Each blade of an electric mower has its own 1.2 kW motor, standing on the deck. Design the motor's upper body. Heights are from the deck's top face, on the blade's axis.

- Deck: 178 mm hole, six M8 bolts on a 98 mm radius, 60 degrees apart.
- Stator: 150 mm outside, 20 mm long, from 12 to 32 mm height, bonded in.
- Upper bearing: 17 x 40 x 12, from 40 mm height. The lower bearing is in a separate end cover and locates the shaft.
- End cover: 150 mm spigot from below, four M5 screws on an 80 mm radius.
- Cable: 11 mm, with a grommet, leaving upward 46 mm from the axis.
- A frame tube crosses 63 mm above the deck.
- Heat: about 140 W at full load. Speed 4,600 rpm. Rain and clippings.
- 3,000 a year.

Heat has to leave through this body, so it is aluminium, and at 3,000 a year a gravity die for A356 makes fins and flange in one shot. Thirty fins stand round the side and more than double its area. They taper upward, as the walls do, to leave the die. Whether they keep the motor cool at full load is to be tested.

The frame tube limits the height, so the roof is only 5 to 7 mm thick and the whole body is 59 mm tall. The flange is 10 mm thick, with a lobe round each deck bolt.

Joint face, stator bore and bearing seat are machined in one clamping, which keeps the rotor central in its air gap. The bearing seat is 0.02 mm tight and 12.3 mm deep. The extra 0.3 mm keeps the bearing off the seat's floor when the end cover is screwed home, so that the two bearings aren't pinched between their seats. It doesn't let the tight ring slide: the seat frees it only when the body is about 50 °C warmer. By then the aluminium has outgrown the steel shaft by about 0.05 mm between the bearings, which their own play has to take up.

CAD program (CadQuery, mm):

```python
"""Spindle housing."""

import math
import cadquery as cq

PITCH = {3: 0.5, 4: 0.7, 5: 0.8, 6: 1, 8: 1.25, 10: 1.5, 12: 1.75, 20: 1.5, 25: 1.5}
CLEAR = {3: 3.4, 4: 4.5, 5: 5.5, 6: 6.6, 8: 9, 10: 11, 12: 13}


def polar(r, angle, about=(0, 0)):
    return about[0] + r * math.cos(math.radians(angle)), about[1] + r * math.sin(math.radians(angle))


def slope(angle):
    return math.tan(math.radians(angle))


PRESS = 0.02
END_PLAY = 0.3  # one seat of each driven shaft is so much deeper, so that its two bearings are never pinched
CASE_DRAFT = 2  # on all gravity die castings
BLADE_CABLE = 11
GROMMET_WALL = 2
SPINDLE_BOLTS = [polar(98, 60 * k) for k in range(6)]
SPINDLE_FLANGE, SPINDLE_H, SPINDLE_FINS = 10, 57, 36
SPINDLE_STATOR_D = 150
SPINDLE_STACK = 20
SPINDLE_STATOR_Z = 12
SPINDLE_TOP_BEARING = 40
SPINDLE_SCREWS, SPINDLE_GROMMET = [polar(80, 30 + 90 * k) for k in range(4)], (-46, 0)


def boss(spot, r, z0, z1, draft=CASE_DRAFT):
    """A round boss that is r at z1 and widens towards z0."""
    return cq.Workplane(obj=cq.Solid.makeCone(r + (z1 - z0) * slope(draft), r, z1 - z0, cq.Vector(*spot, z0)))


def turned(profile):
    """A round piece about z, from half its section (r, z)."""
    return cq.Workplane("XZ").polyline(profile).close().revolve(360, (0, 0, 0), (0, 1, 0))


def spindle_housing_casting():
    fin = (
        cq.Workplane("XZ")
        .polyline([(76, 9), (98, 9), (97, 38), (80, 46.5), (76, 46.5)]).close()
        .extrude(3, both=True)
        .intersect(
            cq.Workplane("YZ").workplane(offset=70)
            .polyline([(-2.7, 9), (2.7, 9), (1.35, 48), (-1.35, 48)]).close()
            .extrude(30)
        )
    )
    housing = boss((0, 0), 99, 0, SPINDLE_FLANGE)
    for spot in SPINDLE_BOLTS:
        housing = housing.union(boss(spot, 10, 0, SPINDLE_FLANGE))
    housing = housing.union(turned([(0, 0), (83, 0), (81.4, 47), (66, SPINDLE_H), (0, SPINDLE_H)]))
    housing = housing.union(boss((0, 0), 28, SPINDLE_H - 1, SPINDLE_H + 2, 20))
    for k in range(6):
        housing = housing.union(boss(polar(75, 30 + 60 * k), 4.5, 46, SPINDLE_H - 2, 3))
    for k in range(SPINDLE_FINS):
        if k % 6:
            housing = housing.union(fin.rotate((0, 0, 0), (0, 0, 1), 360 * k / SPINDLE_FINS), clean=False)
    room = [(0, -3), (73.8, -3), (72.4, 43), (62, SPINDLE_H - 5), (27, SPINDLE_H - 5), (26, SPINDLE_TOP_BEARING), (18.5, SPINDLE_TOP_BEARING), (18, 50.5), (15.6, 50.5), (15.5, 53), (0, 53)]
    return housing.cut(turned(room))


piece = spindle_housing_casting()

# milled round pockets; the bearing seat is finished with the boring head
stator_bore = cq.Workplane("XY").circle((SPINDLE_STATOR_D + 0.05) / 2).extrude(SPINDLE_STATOR_Z + SPINDLE_STACK)
bearing_seat = cq.Workplane("XY").workplane(offset=SPINDLE_TOP_BEARING).circle((40 - PRESS) / 2).extrude(12 + END_PLAY)
piece = piece.cut(stator_bore).cut(bearing_seat)

bolt_holes = cq.Workplane("XY").pushPoints(SPINDLE_BOLTS).circle(CLEAR[8] / 2).extrude(SPINDLE_FLANGE)
grommet_hole = cq.Workplane("XY").center(*SPINDLE_GROMMET).circle((BLADE_CABLE + 2 * GROMMET_WALL) / 2).extrude(SPINDLE_H)
piece = piece.cut(bolt_holes).cut(grommet_hole)

# A blind thread has three pitches of core hole and the drill's point below it.
d, deep = 5, 8
core, end = d / 2 - PITCH[d] / 2, deep + 3 * PITCH[d]
screw_hole = turned([(0, 0), (d / 2, 0), (d / 2, deep), (core, deep), (core, end), (0, end + core * slope(31))])
for x, y in SPINDLE_SCREWS:
    piece = piece.cut(screw_hole.translate((x, y, 0)))

result = piece
```
